In each gripping tip of an artificial hand, a hinged plastic platform presses on a thin force sensor. Something must pass the force between them.

- The sensor is round, 5 mm in diameter and 0.35 mm thick, and lies on a flat metal floor. It reads best when pressed in its middle, not on its rim.
- The gap between sensor and platform is 0.5 mm when nothing is touched.
- The platform can lift off the sensor by up to 3 degrees about its hinge. Pressed down, it lies nearly parallel to the sensor, and must not press with an edge.
- Force: from a light touch, well under 4 N, up to 50 N.
- It has to stay on the platform when the tip is taken apart.
- Skin oil and sweat may reach it. Three per hand, 60 a year.

A disc of rubber fills the gap and evens out what tilt is left, where a hard button would dig in with one edge. I choose nitrile rubber because it stands oil and can be glued to the platform.

The thickness is the gap, 0.5 mm, which is a stock sheet, so the disc is simply cut out with a hand punch. The diameter is 3 mm. On a 5 mm sensor that leaves a free ring of 1 mm all round, so the force stays off the rim even if the disc is glued slightly off centre.

At 50 N the mean pressure is 50 / 7.1 mm² = 7 MPa. That is high for rubber, and the disc does bulge: its pressed face is only 3 / (4 × 0.5) = 1.5 times its free edge. Nitrile of 70 Shore A has a modulus of some 25 MPa in this shape, so it is squeezed by about 7 / 25 = 28%, or 0.14 mm, and spreads to about 3.5 mm. That still lies inside the 5 mm sensor. Lasting set after many grips is to be tested.

The part in CadQuery (millimetres):

```python
"""Sensor puck."""

import cadquery as cq

PUCK_D = 3
PUCK_T = 0.5

result = cq.Workplane("XY").circle(PUCK_D / 2).extrude(PUCK_T)
```
